When a record player's tonearm is parked, it lies on this part, which also stops it from swinging further out. It sits on top of a post and carries a small swinging clasp.

Datum: the post's axis and the top of the trim plate, on which the arm's base stands; x outward, y to the rear. The post is 4 mm, knurled, and ends 34.5 mm up. The arm is a 9 mm tube running front to rear over the post, its axis at 40.5 mm with the arm lift raised; it should settle by about 0.3 mm when the lift is lowered. Lifted by hand, the tube rises 4.8 mm here and must still be stopped.

The clasp turns on a shoulder screw with an M2.5 thread 3.7 mm long, screwed in from the rear at x = 4.5, height 33.3. The clasp's front face runs just behind y = 4.5.

A knock presses the tube outward with 36 N. Indoors, in view. We build 6,000 decks a year, with one on each.

A saddle with one tall side does both jobs. The seat is at 35.7 mm, 0.3 mm under the raised tube. The outer wall begins at x = 4.5, against the tube's side, and rises to 52.5 mm. The hand-lifted tube has its axis at 45.3 mm, so it still meets the wall.

I mould it in glass-filled nylon, PA6-GF30, black right through. The wall is 3 mm thick and 7 mm wide. The knock of 36 N is worst with the tube lifted by hand, 9.6 mm above the seat, and then gives about 39 MPa at its root. This material breaks at about 100 MPa once it has taken up moisture, so the wall holds.

The post goes 4 mm deep into a 4 mm hole, where its knurl grips. A 2 mm thick flange widens the foot in front of the post, where the body itself leaves only 0.5 mm. The clasp's screw hole is drilled and tapped after moulding, right through the 7 mm body, with 1.25 mm of wall left beside the post. The sides have 0.6 degrees of draft, and the upright corners are rounded to 1 mm.

CAD program (CadQuery, mm):

```python
"""Arm rest. Here y counts from the arm's pivot, 61 mm behind the post's axis; x and z are as in the brief."""

import cadquery as cq

POST, POST_D, POST_GRIP, REST_Z, REST_TOP, REST_Y = (0, -61), 4, 4, 30.5, 52.5, (-63.5, -56.5)
CLASP_PIN = (4.5, 33.3)
CLASP_THREAD = 2.5
TUBE_D = 9
TUBE_Z = 40.5


def block(length, width, height, at, taper):
    outline = cq.Sketch().rect(length, width).vertices().fillet(1)
    return (
        cq.Workplane("XY", origin=(at[0], at[1], REST_Z))
        .placeSketch(outline)
        .extrude(height, taper=taper)
    )


def rest_moulding():
    seat, y = TUBE_Z - TUBE_D / 2 - 0.3, sum(REST_Y) / 2
    width = REST_Y[1] - REST_Y[0]
    post = (
        cq.Workplane("XY", origin=(POST[0], POST[1], REST_Z))
        .circle(POST_D / 2)
        .extrude(POST_GRIP)
    )
    return (
        block(12, 10, 2, (1.5, POST[1] - 0.5), 1)
        .union(block(11, width, seat - REST_Z, (2, y), 0.6))
        .union(block(3, width, REST_TOP - REST_Z, (TUBE_D / 2 + 1.5, y), 0.6))
        .cut(post)
    )


clasp_hole = (
    cq.Workplane("XZ", origin=(CLASP_PIN[0], REST_Y[1], CLASP_PIN[1]))
    .circle(CLASP_THREAD / 2)
    .extrude(12)
)

result = rest_moulding().cut(clasp_hole)
```
